A toy robot's face has two glowing eye rings with dark pupils, and a glowing smile. Lamps sit on one board behind. Each lamp may light only its own window, and something must fill the pupils.

Datum: midway between the eyes, on the board's front face; x across, y up, z forward.
- The board spans x ±32, y -32.5 to 14, with holes for 2.3 mm screws at (±18, -20).
- A bulkhead's front face lies at z 6.5. Its window spans x ±35.9, y -23.9 to 16.4, and x ±14.4 down to y -37.4.
- A milky diffuser's back lies at z 7.7. Its eye rings, at (±20, 0), are 27 across with 18.1 bores, and end in the face at z 16.4. Its smile, 21 x 10, is centred at (0, -29).
- The recess is 76 wide, from y -44 to 30, with corners of radius 16. Posts 4 across pass through at (±27, -28) and (±10, 21); a pin stands at (0, 28.2).
- A thumb pushes the middle of the face with 70 N.

Between bulkhead and diffuser there is 1.2 mm, so the part is a plate of that thickness, 74 x 66 mm, which the bulkhead's edge carries. It is moulded in black ABS, which stops the light.

Cups run back from the plate to 0.1 mm from the board: one 27.5 mm wide inside behind each eye, and a long one behind the smile. Two bosses between them carry the board, so lamps and cups stay in line.

The board is too small for the cups, though. Past its edges the eye cups stand open by 1.8 mm at their outer sides, and the smile's cup by as much at its foot, so without tabs light escapes into the head. The board's designer is asked for three: one beside each eye, out to x ±35 and from y -9 to 9, and one below the smile, down to y -35.5 and from x -11.5 to 11.5. The board's top edge, which laps the eye cups' rims by only 0.2 mm, is to rise from y 14 to 15. The cups' rims then end over the board all round.

The pupils, 17.9 mm across, stand forward through the diffuser's bores and end in the curve of the face. They are hollow, with walls of 1.6 to 2 mm, to avoid sink marks. Each hangs on two bridges across its ring-shaped window, 1.5 mm wide to keep their shadow small.

A push on the middle of the face reaches the plate through the diffuser, but a thumb on one pupil alone bends the bridges, which by themselves would yield at about 17 N. A child will press an eye as hard as the middle of the face, so plain bridges would miss the 70 N by a factor of four. Each bridge therefore has a web behind it, 1.5 mm wide and 4 mm deep, from the cup's wall to the pupil's rim. The cup's wall, 1.3 mm thick, is too thin to take the webs' bending, so a third web ties the two across the pupil's hollow and makes one beam of them. It is only 1 mm thick, again to avoid sink marks.

With the plate, a bridge and its web make a section 5.2 mm deep; 35 N on each, 5.4 mm from the cup's wall, gives 29 MPa, where ABS yields at about 40. The webs end 2.5 mm from the board, so lamps under them must be lower than that. They also part each eye cup into a left and a right half, so its lamps must sit right under the webs or on both sides of them, or half the ring stays dim.

The model, in build123d, doesn't include the board or its tabs:

```python
"""Light baffle. Cups that keep each lamp's light to its own window, and the two dark pupils that stand in the eye rings.
The brief's datum lies at (0, 208, 23) here; the axes run the same way."""

import math
from build123d import *

WALL = 1.5
DRAFT = 1.0
RIB_DRAFT = 0.6
WALL_R = WALL / 2
THIN_R = 0.6
PLAY = 0.1
SMALL_SCREW = (2.3, 7, 4.4, 1.91)
FACE_FRONT = 39.5
FACE_R = 180
FACE_Z = 202
EYE_Z, EYE_D, PUPIL_D = 208, 27, 18
EYES = [(-20, EYE_Z), (20, EYE_Z)]
BULKHEAD = 28
BAFFLE = 1.2
FACE_BOARD_Z = 23
BAFFLE_PLATE = (-37, 37, 168, 234)
FACE_SCREWS, FACE_POST_HOLE_D = [(-27, 180), (27, 180), (-10, 229), (10, 229)], 4.3
FACE_BOARD_SCREWS = [(-18, 188), (18, 188)]


def disc(d, at=(0, 0)):
    with BuildSketch() as sketch:
        with Locations(at):
            Circle(d / 2)
    return sketch.face()


def oblong(x0, x1, y0, y1, radius=0):
    return polygon([(x0, y0), (x1, y0), (x1, y1), (x0, y1)], radius)


def polygon(points, radius=0, inset=0):
    with BuildSketch() as sketch:
        Polygon(*points, align=None)
        if inset:
            offset(amount=-inset, kind=Kind.INTERSECTION)
        if radius:
            fillet(sketch.vertices(), radius)
    return sketch.face()


def stadium(a, b, wide):
    with BuildSketch() as sketch:
        SlotCenterPoint(((a[0] + b[0]) / 2, (a[1] + b[1]) / 2), b, wide)
    return sketch.face()


def corner(sketch, point):
    return sketch.vertices().sort_by_distance((*point, 0))[0]


def slope(angle):
    return math.tan(math.radians(angle))


def prism(outline, z0, z1, angle=DRAFT, edge=0):
    """The outline at z0, drawn to z1 with draft, and rounded there."""
    way = math.copysign(1, z1 - z0)
    with BuildPart() as solid:
        extrude(outline.moved(Pos(0, 0, z0)), abs(z1 - z0), dir=(0, 0, way))
        if angle:
            draft([f for f in solid.faces() if abs(f.normal_at().Z) < 0.5], Plane((0, 0, z0), z_dir=(0, 0, way)), angle)
        if edge:
            fillet(solid.faces().sort_by(Axis.Z)[-1 if way > 0 else 0].edges(), edge)
    return solid.solid()


def turned(profile, at=(0, 0), rounds=()):
    """A profile of (radius, z) turned about Z. rounds: (corner's number, radius)."""
    with BuildPart() as solid:
        with BuildSketch(Plane.XZ) as section:
            Polygon(*profile, align=None)
            for number, radius in rounds:
                fillet(corner(section, profile[number]), radius)
        revolve(axis=Axis.Z)
    return solid.solid().moved(Pos(*at))


def cone(d, at, z0, z1, angle=RIB_DRAFT):
    """A round post or hole of diameter d at z0, narrowing toward z1."""
    base, high = Plane((*at, z0), z_dir=(0, 0, z1 - z0)), abs(z1 - z0)
    return Solid.make_cone(d / 2, d / 2 - high * slope(angle), high, base) if angle else Solid.make_cylinder(d / 2, high, base)


def pad(outline, z0, z1, angle=DRAFT, edge=0):
    add(prism(outline, z0, z1, angle, edge))


def cut(*solids):
    add(list(solids), mode=Mode.SUBTRACT)


def post(d, at, tip, root):
    """A round post of diameter d at its tip, growing toward its root."""
    return cone(d, at, tip, root, -RIB_DRAFT)


def rib(outline, tip, root, edge=0):
    """A rib with that outline at its tip, growing toward its root, and rounded at its tip."""
    solid = prism(outline, tip, root, -RIB_DRAFT)
    return solid.fillet(edge, solid.faces().sort_by(Axis.Z)[0 if root > tip else -1].edges()) if edge else solid


def roots(piece, z):
    """The edges on which rings, ribs and posts stand on the plate's face at that level."""
    plate = piece.faces().filter_by(Plane.XY).filter_by_position(Axis.Z, z - 0.01, z + 0.01).sort_by(SortBy.AREA)[-1]
    return plate.inner_wires().edges()


def hole(d, at, mouth, bottom, lead=0.3, angle=RIB_DRAFT):
    """A hole of diameter d at its bottom, with a lead-in chamfer; a deep one has draft."""
    deep = abs(bottom - mouth)
    wide = d / 2 + (deep * slope(angle) if deep > 3 else 0)
    return turned([(0, mouth), (wide + lead, mouth), (wide, mouth + math.copysign(lead, bottom - mouth)), (d / 2, bottom), (0, bottom)], at)


def boss(screw, at, tip, root):
    return post(2.1 * screw[0], at, tip, root)


def pilot(screw, at, mouth, bottom):
    return hole(0.8 * screw[0] - 2 * abs(bottom - mouth) * slope(RIB_DRAFT), at, mouth, bottom)


def face_curve(depth=0):
    """All that lies behind the curve of the face, and so much deeper."""
    return Solid.make_cylinder(FACE_R - depth, 120, Plane((-60, FACE_Z, FACE_FRONT - FACE_R), x_dir=(0, 0, -1), z_dir=(1, 0, 0)))


floor = BULKHEAD + WALL
top, mouth = floor + BAFFLE, ((-5.5, 179.5), (5.5, 179.5))
with BuildPart() as baffle:
    pad(oblong(*BAFFLE_PLATE, 14), floor, top, 0)
    add([cone(PUPIL_D - 0.1, at, FACE_FRONT + 0.5, top, -DRAFT) for at in EYES])
    add(face_curve(), mode=Mode.INTERSECT)
    add([cone(EYE_D + 3.2, at, floor, FACE_BOARD_Z + PLAY, DRAFT) for at in EYES])
    pad(stadium(*mouth, 14), floor, FACE_BOARD_Z + PLAY, RIB_DRAFT)
    add([boss(SMALL_SCREW, at, FACE_BOARD_Z, floor) for at in FACE_BOARD_SCREWS])
    fillet(roots(baffle, floor), THIN_R)
    cut(*[rib(cup, floor, FACE_BOARD_Z, THIN_R) for cup in (*[disc(EYE_D + 0.5, at) for at in EYES], stadium(*mouth, 11.4))],
        *[prism(disc(PUPIL_D - 3, at), floor, FACE_FRONT - 2, RIB_DRAFT, WALL_R) for at in EYES])
    # A web behind each bridge, and a thinner one that ties the two across the pupil's hollow, back the pupil against a thumb
    web_tip = floor - 4  # it leaves room for the lamps
    for x, y in EYES:
        for k in (-1, 1):
            pad(oblong(x - 0.75, x + 0.75, y + k * (PUPIL_D / 2 - 1.3), y + k * (EYE_D / 2 + 0.7)), floor, web_tip, RIB_DRAFT)
        pad(oblong(x - 0.5, x + 0.5, y - PUPIL_D / 2 + 0.7, y + PUPIL_D / 2 - 0.7), FACE_FRONT - 1.5, web_tip, RIB_DRAFT)
    with BuildSketch(mode=Mode.PRIVATE) as windows:
        with Locations(*EYES):
            Circle(EYE_D / 2 - 0.5)
            Circle(PUPIL_D / 2 + 0.6, mode=Mode.SUBTRACT)
            Rectangle(1.5, EYE_D, mode=Mode.SUBTRACT)
        add(stadium(*mouth, 9.5))
        with Locations(*FACE_SCREWS):
            Circle(FACE_POST_HOLE_D / 2)
    cut(*[prism(window, floor, top, -DRAFT) for window in windows.faces()])
    cut(*[pilot(SMALL_SCREW, at, FACE_BOARD_Z, floor) for at in FACE_BOARD_SCREWS])

result = baffle.part
```
